- Holds a gearmotor in line with a lead screw inside a tube of 31.7 mm bore, with a coupling between them.
- Datum: the gearbox's front face, on the shaft's axis.
- Gearmotor: 25 mm across; boss 7 mm across and 2.5 mm high; two M3 holes, 5 mm deep, on a 17 mm circle.
- Bearing ring: its rear face is 35 mm ahead, with two 2.7 mm holes on a 22 mm circle. M2.5 screws come through them from the front and stand out 6 mm. Round that face a skirt of 26.9 mm bore reaches 7 mm back.
- Bearing retainer: a plate on that face, 2.5 mm thick and 16.6 mm across. Its two ears, 10 mm wide and 26.7 mm over their ends, lie at right angles to the two holes; their screw heads stand 5 mm back from the face.
- Coupling: 14 mm across. The set screw on the motor's shaft is tightened from the side with this part in place.
- Load: 0.8 N m at stall; no thrust. The motor weighs 87 g.
- Dry air; weight matters. 1,500 a year.

Alignment comes first, so the mount is turned from 6061-T6 as a cup, with the motor's boss bore and the outside on one axis. Its 26.85 mm outside pilots in the ring's skirt.

The cup is then milled away to two posts, 6 mm wide and 4.7 mm thick, which saves weight and lets a key reach the set screw from the side. At stall each post's end carries 0.8/(2 x 0.011) = 36 N. Even as a plain cantilever 32.5 mm long it sees only 36 x 32.5/28 mm³ = 42 MPa.

- **Plate:** 2.5 mm thick, as high as the motor's boss. Two 3.4 mm holes take the motor's screws. They lie at right angles to the posts, where a key can reach them.
- **Bore between the posts:** 17.5 mm, 1.75 mm clear of the coupling all round, and 0.45 mm clear of the bearing retainer.
- **Post ends:** M2.5, tapped 7 mm deep for the 6 mm of screw.

CAD program (CadQuery, mm):

```python
"""Motor mount. A cup cut away to two posts, which pilot in the bearing ring's skirt."""

from math import cos, dist, radians, sin
import cadquery as cq

CAP_FLANGE = 5
REAR_TUBE_L = 172
LEAD_IN = 0.3
SKIRT_FLOOR = 8
PITCH = {2: 0.4, 2.5: 0.45, 3: 0.5, 5: 0.8, 10: 0.75, 11: 0.75}
TAP_DRILL = {2: 1.6, 2.5: 2.05, 11: 10.2}
CLEARANCE = {2: 2.2, 2.5: 2.7, 3: 3.4}
POINT = 0.3  # height of a 118 degree drill point, in diameters
CHIP_ROOM = 2  # pitches drilled past a blind thread
MOUTH = 0.2  # chamfer at a tapped hole
LOCK_END = 18
BEARING_W = 5
BOLT_R = 11
BOLT_D = 2.5
HUB_L = 7
HUB_GAP = 8
MOTOR_BOSS_D = 7
MOTOR_SHAFT_L = 12
MOTOR_SCREW_R = 8.5
MOTOR_SCREW_D = 3
MOUNT_D, MOUNT_BORE, MOUNT_PLATE, MOUNT_POST_W, MOUNT_TAP = 26.85, 17.5, 2.5, 6, 7
Y_RING = CAP_FLANGE + REAR_TUBE_L
Y_SEAT = Y_RING - SKIRT_FLOOR
Y_SCREW = Y_SEAT + 2 * BEARING_W
Y_SCREW_HUB = Y_SCREW - LOCK_END
Y_SPIDER = Y_SCREW_HUB - HUB_L - HUB_GAP
Y_MOTOR = Y_SPIDER - MOTOR_SHAFT_L
MOUNT_L = Y_SEAT - Y_MOTOR


def chamfered(*corners):
    """A turned outline of (radius, z); a third number chamfers that corner."""
    points = []
    for k, corner in enumerate(corners):
        if len(corner) == 2:
            points.append(corner)
            continue
        r, z, size = corner
        for other in (corners[k - 1], corners[(k + 1) % len(corners)]):
            part = size / dist((r, z), other[:2])
            points.append((r + (other[0] - r) * part, z + (other[1] - z) * part))
    return points


def half_section(*corners):
    return cq.Workplane("XZ").polyline(chamfered(*corners)).close()


def drill_depth(d, thread):
    return thread + CHIP_ROOM * PITCH[d]


def tapped_hole(d, thread):
    """A blind tapped hole that runs toward -z."""
    core, depth = TAP_DRILL[d] / 2, drill_depth(d, thread)
    return half_section(
        (0, 0), (d / 2 + MOUTH, 0), (d / 2, -MOUTH), (d / 2, -thread),
        (core, -thread), (core, -depth), (0, -depth - 2 * core * POINT),
    ).revolve(360, (0, 0), (0, 1))


def pair(radius, angle=0):
    x, y = radius * cos(radians(angle)), radius * sin(radians(angle))
    return [(x, y), (-x, -y)]


mount = (
    half_section(
        (MOTOR_BOSS_D / 2, 0, LEAD_IN), (MOUNT_D / 2, 0, LEAD_IN), (MOUNT_D / 2, MOUNT_L, LEAD_IN),
        (MOUNT_BORE / 2, MOUNT_L), (MOUNT_BORE / 2, MOUNT_PLATE), (MOTOR_BOSS_D / 2, MOUNT_PLATE),
    )
    .revolve(360, (0, 0), (0, 1))
)

# clear the cup wall on both sides of the posts
sides = (
    cq.Workplane("XY", origin=(0, 0, MOUNT_PLATE))
    .pushPoints(pair((MOUNT_D + MOUNT_POST_W) / 2, 90))
    .rect(2 * MOUNT_D, MOUNT_D)
    .extrude(MOUNT_L)
)
screws = (
    cq.Workplane("XY")
    .pushPoints(pair(MOTOR_SCREW_R, 90))
    .circle(CLEARANCE[MOTOR_SCREW_D] / 2)
    .extrude(MOUNT_PLATE)
)
mount = mount.cut(sides).cut(screws)

for x, y in pair(BOLT_R):
    mount = mount.cut(tapped_hole(BOLT_D, MOUNT_TAP).translate((x, y, MOUNT_L)))

result = mount
```
